- A plain bar across the nose of a greenhouse robot. It meets posts, hoses and stems before the front wheels do. Two per robot, one above the other: 24 a year.
- Datum: the bar's middle, y across the robot.
- Two upright steel brackets, 8 mm thick, carry it between y 207 and 215 on each side. Each has a round cradle of 28 mm diameter, open to the front and 7 mm deep.
- It must guard out to about 400 mm on each side.
- Between y 350 and 410 the steered tyres come as near as 80 mm behind the bar's axis, and nearer still farther out.
- Load: 880 N backward at any point, half of what the wheels' peak torque could push against a post.
- Damp; open ends must take a standard plug.

The cradles set the outside at 28 mm, and steel brackets suggest a steel tube that can be welded into them. I choose 28 x 2 mm in S235, a stock size with stock plugs.

The worst load is 880 N at the tip. The end reaches y 413, which is 198 mm outside the bracket: 880 x 0.198 = 174 N m. With a section modulus of 992 mm³ that is 176 MPa, under the steel's 235.

The middle runs straight for 470 mm, so both brackets hold a straight piece with 20 mm to spare. Then each end sweeps back by 22°, so that a hose or stem slides off instead of catching. The ends finish 61 mm behind the middle's axis, and the tube's rear side about 74 mm, clear of the tyres at 80. Both bends have the same 140 mm radius, five diameters, and lie in one plane, so one bender setting makes the whole part.

The part in build123d (millimetres):

```python
"""Bumper tube."""

from types import SimpleNamespace as Sizes
from build123d import *

BUMPER = Sizes(d=28, wall=2, x=-650, z=(250, 178), straight=235, bend_r=140, bend=22, end=135)


def bumper_path():
    with BuildLine() as path:
        middle = Line((0, -BUMPER.straight), (0, BUMPER.straight))
        for at, way, turn in ((middle @ 1, (0, 1), -BUMPER.bend), (middle @ 0, (0, -1), BUMPER.bend)):
            arc = JernArc(at, way, BUMPER.bend_r, turn)
            Line(arc @ 1, arc @ 1 + (arc % 1) * BUMPER.end)
    return Wire(path.edges())


path = bumper_path()
d = BUMPER.d
wall = BUMPER.wall

with BuildPart() as tube:
    with BuildSketch(Plane(path @ 0, z_dir=path % 0)):
        Circle(d / 2)
        Circle(d / 2 - wall, mode=Mode.SUBTRACT)
    sweep(path=path)

result = tube.part
```
